A robot's filler tool is a flat frame of aluminium tube that hangs from a round coupling, and this part carries the one from the other. From the coupling's underside, z = 0: two 30 mm cross tubes, 120 mm apart between centres, have their tops at z = -133. The coupling is 63 mm across, with a 31.5 mm pilot that stands 4 mm down. Four M6 screws on a 50 mm circle, at 45°, and two M5 screws at 25 mm to the sides all go in from below. Setting the robot down pushes up with 2.1 kN and twists the part fore and aft with 230 N m; in work it is pushed fore and aft with 290 N. Thirty a year are needed, for outdoor use.

An inverted U does the job in one piece: a flat top for the coupling, and a leg on the middle of each tube. The space between the legs stays open for the key.

Push and twist together put 2.1 / 2 + 0.23 / 0.12 = 3.0 kN into one leg. That bends the top at the coupling's edge, 28.5 mm from the leg, with 85 N m. On 100 x 6 mm this is 141 MPa; at 5 mm thick it would be 203, past the yield of 5052-H32. So the sheet is 6 mm. This alloy also folds well, here round a 9 mm inner radius, and welds to the tubes.

Each leg has a 60 mm hole close to mid-height. There the bending from a fore-and-aft push passes through zero, so the 40 mm of width left is enough. The blank is laser-cut and folded, with its finest holes drilled in a jig. The centre hole clears the pilot by 0.1 mm all round.

CAD program (FreeCAD, mm):

```python
"""Tool bridge. Its top is y = 0."""

import FreeCAD as App
import Part
from FreeCAD import Vector
from math import cos, radians, sin

FORE = Vector(1, 0, 0)
FAR = Vector(0, 1, 0)


def polar(r, angle):
    return r * cos(radians(angle)), r * sin(radians(angle))


def circle_of(d, count, start=0):
    return [polar(d / 2, start + 360 * k / count) for k in range(count)]


CLEAR = {3: 3.4, 4: 4.5, 5: 5.5, 6: 6.6, 8: 9, 10: 11}
SADDLE_H = 44
FEED_Z = -262
FLANGE_SIZE = (60, 100, 12)
SPIGOT_H = 14
TOOL_PILOT = 31.5
TOOL_SCREWS = circle_of(50, 4, 45)
SPIGOT_SCREWS = [(0, -25), (0, 25)]
BRIDGE_Z = FEED_Z - SADDLE_H - FLANGE_SIZE[2] - SPIGOT_H
TOOL_Z = -465
BRIDGE_T, BRIDGE_L, BRIDGE_W, BRIDGE_HOLE = 6, 120, 100, 60
DOSER_Z = -391


def drill(shape, d, depth, out, *mouths):
    """Holes that go into the shape from their mouths, against out."""
    return shape.cut([Part.makeCylinder(d / 2, depth, mouth, -out) for mouth in mouths])


def rounded_block(x, bottom, top, r):
    """Block from -x to x, as wide as the bridge, with its two upper edges rounded."""
    block = Part.makeBox(2 * x, top - bottom, BRIDGE_W, Vector(-x, bottom, -BRIDGE_W / 2))
    edges = [
        e for e in block.Edges
        if abs(e.CenterOfMass.y - top) < 1e-6 and abs(abs(e.CenterOfMass.x) - x) < 1e-6
    ]
    return block.makeFillet(r, edges)


x, h = (BRIDGE_L + BRIDGE_T) / 2, BRIDGE_Z - TOOL_Z
r = 1.5 * BRIDGE_T  # inner bend radius
bridge = rounded_block(x, -h, 0, r + BRIDGE_T).cut(rounded_block(x - BRIDGE_T, -h - 1, -BRIDGE_T, r))
bridge = drill(bridge, BRIDGE_HOLE, 2 * x, FORE, Vector(x, DOSER_Z - BRIDGE_Z - 12, 0))
for d, points in ((TOOL_PILOT + 0.2, [(0, 0)]), (CLEAR[6], TOOL_SCREWS), (CLEAR[5], SPIGOT_SCREWS)):
    bridge = drill(bridge, d, BRIDGE_T, FAR, *[Vector(u, 0, v) for u, v in points])

result = bridge
Part.show(result)
```
